Body of a hydrogen mass flow controller; 4,000 a year. Gas passes a bypass, then a diaphragm valve, to the outlet. Datum: flow axis at the inlet joint; x right, y downstream, z up, in mm.

- Panel, z −12.7: M4 screws from below at (−9, 13) and (9, 51).
- Outlet: 1/4 inch male face seal, bead at y 78.5.
- Inlet flange: M4 at x ±9.3, z ±8; 2 mm dowels at x ±10; ring 14 × 13.2.
- Bypass: diameter 12.7, y 8 to 24, then uncrushed 0.6 ring.
- Sensor, z 16.3: ports at y 4.5 and 26.5, rings 2.8 × 1.9; M4 at (±7.7, 15.5).
- Valve, y 42: diaphragm on ledge at z 5.8, closing 0.08 lower, lift 0.05; ring 14 × 13.2; clamp parts 18.9; M3 at ±9.3, ±8.3.
- Housing skirts: 25.96 apart; pads 1.5 × 7 × 8, M2.5 at y 24, z 12.3.
- Other rings: nickel, 0.6, crushed.
- 10 bar; metal only.

Flange, bypass, sensor and valve locate on this block, so I cut it from one piece of 316L: sawn, turned, milled, then electropolished. The outlet coupling is turned on it, which saves a sealed joint.

The 1.3 mm sensor taps enter 3.5 mm before the bypass and 2.5 mm after it, so they see its pressure drop.

The valve seat has a 4 mm bore and a 4.8 mm rim. At 0.05 mm lift it opens π × 4 × 0.05 = 0.63 mm². The 3.3 mm drain stays 1.05 mm clear of the seat bore. Ledge and seat are lapped, with the seat 0.08 mm lower.

Pockets for the crushed rings are 0.55 mm deep, so a 0.6 mm ring gives 0.05 mm before the steel faces meet. Each pocket is finished in the set-up that cuts its rim, since depth sets the crush.

The block is 25.8 mm wide, 0.08 mm clear of each skirt, with 1.5 mm notches for the pads.

The model, in CadQuery:

```python
"""Flow block. The origin is on the underside, 24 mm downstream of the inlet joint and 12.7 mm below the flow axis."""

import cadquery as cq
from math import sqrt

AXIS_Z = 12.7
BODY_L, BODY_W, BODY_H = 64, 25.8, 29  # block and flange together
FLANGE_T = 8
BLOCK_FRONT = FLANGE_T - BODY_L / 2
OUTLET_L, OUTLET_COLLAR = 22.5, 0.5
OUTLET_Y = BODY_L / 2 + OUTLET_L
PORT_D = 14.29
PORT_BORE = 4.6
BEAD_D, BEAD_H, BEAD_R = 7.85, 0.4, 1.2
MOUTH_D, MOUTH_DEPTH = 6.7, 1.2
NOSE_D, NOSE_L, NOSE_R = 12.2, 4.8, 0.5
PORT_LEAD, PORT_RELIEF = (PORT_D - NOSE_D) / 2, 2.65
BEAD_FOOT_D = BEAD_D + 2 * sqrt(BEAD_R ** 2 - (BEAD_R - BEAD_H) ** 2)
MOUTH_Z = sqrt(BEAD_R ** 2 - ((BEAD_D - MOUTH_D) / 2) ** 2) - BEAD_R
HEX_FROM = 15.7
HEX_AF = 16
HEX_CORNERS = 18
M2_5 = (2.5, 0.45)
M3 = (3, 0.5)
M4 = (4, 0.7)
BOLT_X, BOLT_Z, BOLT_DEPTH = 9.3, 8, 7.1  # from the flow axis
BOLTS = [(sx * BOLT_X, sz * BOLT_Z) for sz in (1, -1) for sx in (-sz, sz)]
DOWELS = [(-10, 0), (10, 0)]
DOWEL_D = 2
DOWEL_DEPTH = 3.5
FOOT_HOLES, FOOT_DEPTH = [(-9, -11), (9, 27)], 6  # the rear hole is the MFC foot's, whose front one would lie under the long inlet neck
SKIRT_SCREW_Z, SKIRT_SCREW_DEPTH = 25, 6.2
PAD_T, PAD_W, PAD_L, PAD_ROOM, PAD_ROOM_R = 1.5, 7, 8, 1, 2.8  # a pad inside each skirt takes the countersink, and lies in a notch
SEAL_T, SEAL_POCKET, SEAL_PLAY = 0.6, 0.55, 0.1  # flange, valve and sensor rings are crushed until the steel faces meet
FLANGE_SEAL = (14, 13.2)
SENSOR_SEAL = (2.8, 1.9)
BYPASS_BORE = 12.8
BYPASS_L = 16
SPRING_L = 8
BYPASS_DEPTH = SPRING_L + BYPASS_L + SEAL_T
PLENUM_D, PLENUM_DEPTH = 11, 28
PASSAGE_D, TAP_D, DRAIN_D, DRAIN_OFFSET = 4, 1.3, 3.3, 4.7
SENSOR_Y = -8.5
SENSOR_BOLT_X = 7.7
CAPILLARY_SPAN = 22
VALVE_Y = 18
POCKET_D, LEDGE_Z = 19, 18.5
CHAMBER_D, CHAMBER_Z, SEAT_D = 13, 17, 4.8
VALVE_BOLTS, VALVE_BOLT_DEPTH = [(9.3 * sx, 8.3 * sy) for sy in (1, -1) for sx in (-sy, sy)], 6.8
SEAT_DROP = 0.08  # the flat diaphragm is sprung down this far, and so follows the presser up
PASSAGE_DEPTH, SEAT_BORE_DEPTH = 42.3, 5.3
OUTLET_DEPTH = OUTLET_Y - VALVE_Y - DRAIN_OFFSET
BREAK, HEX_CHAMFER = 0.2, 1.1


def turned(at, *profile):
    """A turned tool at each point of a workplane, its mouth on the plane."""
    tool = cq.Workplane("XZ").polyline([(0, 0), *profile]).close().revolve(360, (0, 0), (0, 1)).val()
    return at.eachpoint(lambda loc: tool.moved(loc), True)


def drilled(at, d, depth):
    return turned(at, (d / 2, 0), (d / 2, -depth), (0, -depth - 0.3 * d))


def stepped(at, d, depth, drill_d, drill_depth):
    return turned(at, (d / 2, 0), (d / 2, -depth), (drill_d / 2, -depth),
                  (drill_d / 2, -drill_depth), (0, -drill_depth - 0.3 * drill_d))


def tapped(at, thread, depth):
    d, pitch = thread
    return stepped(at, d, depth, d - pitch, depth + 2 * pitch)


def hexagon(at, af, corners, length, edge=HEX_CHAMFER):
    """A hexagon with turned and chamfered corners."""
    nut = at.circle(corners / 2).extrude(-length).edges("%CIRCLE").chamfer(edge)
    return nut.intersect(at.polygon(6, 2 * af / sqrt(3)).extrude(-length))


def face_seal_male():
    """Face seal 1/4 male, up to the hexagon: the bead's crest at OUTLET_Y."""
    nose, thread_end = NOSE_D / 2, PORT_RELIEF - HEX_FROM
    bead_in, bead_out = (MOUTH_D / 2, MOUTH_Z), (BEAD_FOOT_D / 2, -BEAD_H)
    return (
        cq.Workplane("XY", origin=(0, OUTLET_Y, AXIS_Z))
        .moveTo(*bead_in)
        .threePointArc((BEAD_D / 2, 0), bead_out)
        .lineTo(nose - NOSE_R, -BEAD_H)
        .tangentArcPoint((NOSE_R, -NOSE_R))
        .lineTo(nose, -NOSE_L)
        .lineTo(PORT_D / 2, -NOSE_L - PORT_LEAD)
        .lineTo(PORT_D / 2, thread_end)
        .lineTo(nose, thread_end)
        .lineTo(nose, -HEX_FROM)
        .lineTo(0, -HEX_FROM)
        .lineTo(0, -MOUTH_DEPTH)
        .lineTo(PORT_BORE / 2, -MOUTH_DEPTH)
        .close()
        .revolve(360, (0, 0), (0, 1))
    )


block = cq.Workplane("XY", origin=(0, FLANGE_T / 2, 0)).box(
    BODY_W, BODY_L - FLANGE_T, BODY_H, centered=(True, True, False))

outlet = cq.Workplane(cq.Plane((0, OUTLET_Y, AXIS_Z), (1, 0, 0), (0, 1, 0)))
hex_front = outlet.workplane(offset=-HEX_FROM)
block = (
    block
    .union(hexagon(hex_front, HEX_AF, HEX_CORNERS, OUTLET_L + 2 * HEX_CHAMFER - HEX_FROM))
    .union(face_seal_male())
    .union(outlet.workplane(offset=-OUTLET_L).circle(HEX_CORNERS / 2).extrude(OUTLET_COLLAR))
    .cut(drilled(outlet, PORT_BORE, OUTLET_DEPTH))
)

# inlet end
inlet = cq.Workplane("XZ", origin=(0, BLOCK_FRONT, AXIS_Z))
block = (
    block
    .cut(inlet.circle((FLANGE_SEAL[0] + SEAL_PLAY) / 2).extrude(-SEAL_POCKET))
    .cut(inlet.circle(BYPASS_BORE / 2).extrude(-BYPASS_DEPTH))
    .cut(drilled(inlet, PLENUM_D, PLENUM_DEPTH))
    .cut(drilled(inlet, PASSAGE_D, PASSAGE_DEPTH))
    .cut(tapped(inlet.pushPoints(BOLTS), M4, BOLT_DEPTH))
    .cut(stepped(inlet.pushPoints(DOWELS), DOWEL_D, DOWEL_DEPTH, DOWEL_D - BREAK, DOWEL_DEPTH + 1))
)

valve_top = cq.Workplane("XY", origin=(0, VALVE_Y, BODY_H))
block = block.cut(tapped(valve_top.pushPoints(VALVE_BOLTS), M3, VALVE_BOLT_DEPTH))

# valve pocket, ledge, chamber and seat
ledge = cq.Workplane("XY", origin=(0, VALVE_Y, LEDGE_Z))
chamber = cq.Workplane("XY", origin=(0, VALVE_Y, CHAMBER_Z))
drain = cq.Workplane("XY", origin=(0, VALVE_Y + DRAIN_OFFSET, CHAMBER_Z))
block = (
    block
    .cut(ledge.circle(POCKET_D / 2).extrude(BODY_H - LEDGE_Z))
    .cut(ledge.circle((FLANGE_SEAL[0] + SEAL_PLAY) / 2).extrude(-SEAL_POCKET))
    .cut(chamber.circle(CHAMBER_D / 2).extrude(LEDGE_Z - CHAMBER_Z))
    .union(chamber.circle(SEAT_D / 2).extrude(LEDGE_Z - SEAT_DROP - CHAMBER_Z))
    .cut(drilled(ledge, PASSAGE_D, SEAT_BORE_DEPTH))
    .cut(drilled(drain, DRAIN_D, CHAMBER_Z - AXIS_Z))
)

sensor = cq.Workplane("XY", origin=(0, SENSOR_Y, BODY_H))
capillary = [(0, -CAPILLARY_SPAN / 2), (0, CAPILLARY_SPAN / 2)]
block = (
    block
    .cut(sensor.pushPoints(capillary).circle((SENSOR_SEAL[0] + SEAL_PLAY) / 2).extrude(-SEAL_POCKET))
    .cut(sensor.pushPoints(capillary).circle(TAP_D / 2).extrude(AXIS_Z - BODY_H))
    .cut(tapped(sensor.pushPoints([(-SENSOR_BOLT_X, 0), (SENSOR_BOLT_X, 0)]), M4, BOLT_DEPTH))
)

underside = cq.Workplane(cq.Plane((0, 0, 0), (1, 0, 0), (0, 0, -1)))
block = block.cut(tapped(underside.pushPoints([(x, -y) for x, y in FOOT_HOLES]), M4, FOOT_DEPTH))

for side in (-1, 1):
    notch = (
        cq.Workplane("YZ", origin=(side * BODY_W / 2, 0, BODY_H))
        .rect(PAD_W + 2 * PAD_ROOM, 2 * (PAD_L + PAD_ROOM))
        .extrude(PAD_T, both=True)
        .edges("|X")
        .fillet(PAD_ROOM_R)
    )
    skirt = cq.Workplane(cq.Plane((side * (BODY_W / 2 - PAD_T), 0, SKIRT_SCREW_Z), (0, 1, 0), (side, 0, 0)))
    block = block.cut(notch).cut(tapped(skirt, M2_5, SKIRT_SCREW_DEPTH))

result = block
```
